An emergency stop button sits in the side of a column whose cover is only 3 mm of plastic. People hit such buttons hard; allow 250 N. Design the support that takes the blow to the frame. Quantity: 150 a year.

Datum: the button's axis at the cover's inner face. The frame is an upright whose face lies 17 mm behind that point. Behind the button it has a window reaching 29 mm to either side, and M4 threads at 33.5 mm to either side.

The switch has a 22 mm threaded neck, which ends 10 mm behind the datum. Its ring nut, 29 mm across and 6 mm thick, must clamp cover and support together. Behind the nut comes a contact block 29.5 mm square, whose rear, about 10 x 38 mm, passes on through the window. The nut must be reachable from behind. The place is dry and hidden.

The support has to be a bridge: feet on the upright beside its window, and a web right behind the cover. I mill it in one piece from 6061-T6, 80 x 40 x 17 mm, and leave it bare because it is hidden.

The neck leaves 10 mm for web and nut, and the nut takes 6 mm, so the web may be 4 mm at most. I make it 3 mm. Its span is 54 mm, which clears nut and contact block. With 250 N in the middle and stiff feet, the moment is 250 x 54 / 8 = 1,690 N mm. Beside the 22.4 mm hole 17.6 mm of width remains, so the stress is about 64 MPa, far below yield.

Each foot is 13 mm long and holds one M4 screw. Counterbores 6 mm deep sink the heads below the face, so that the cover lies flat on the web.

The part in CadQuery (millimetres):

```python
"""Stop bracket. Bridges the upright's window behind the cover, and takes the blow on the stop button; its face on z = 0."""

import cadquery as cq

COVER_T = 3
COL_Y = 87
SWITCH_HOLE = 22.4
BRACKET = (80, 40, 13)
BRACKET_SCREWS = (-33.5, 33.5)
UPRIGHT_Y = 57
UPRIGHT_T = 10
CLEAR = {1.6: 1.8, 2.5: 2.9, 3: 3.4, 4: 4.5, 5: 5.5, 6: 6.6, 8: 9}
LOW = (True, True, False)

BRACKET_H, BRACKET_SINK = COL_Y - COVER_T - UPRIGHT_Y - UPRIGHT_T, 6

length, width, foot = BRACKET
base = cq.Workplane("XY", origin=(0, 0, -BRACKET_H))
window = base.box(length - 2 * foot, 2 * width, BRACKET_H - COVER_T, centered=LOW)

bracket = (
    base.box(length, width, BRACKET_H, centered=LOW)
    .cut(window)
    .faces(">Z")
    .workplane(origin=(0, 0, 0))
    .hole(SWITCH_HOLE)
    .faces(">Z")
    .workplane(origin=(0, 0, 0))
    .pushPoints([(x, 0) for x in BRACKET_SCREWS])
    .cboreHole(CLEAR[4], 7.6, BRACKET_SINK)
)

result = bracket
```
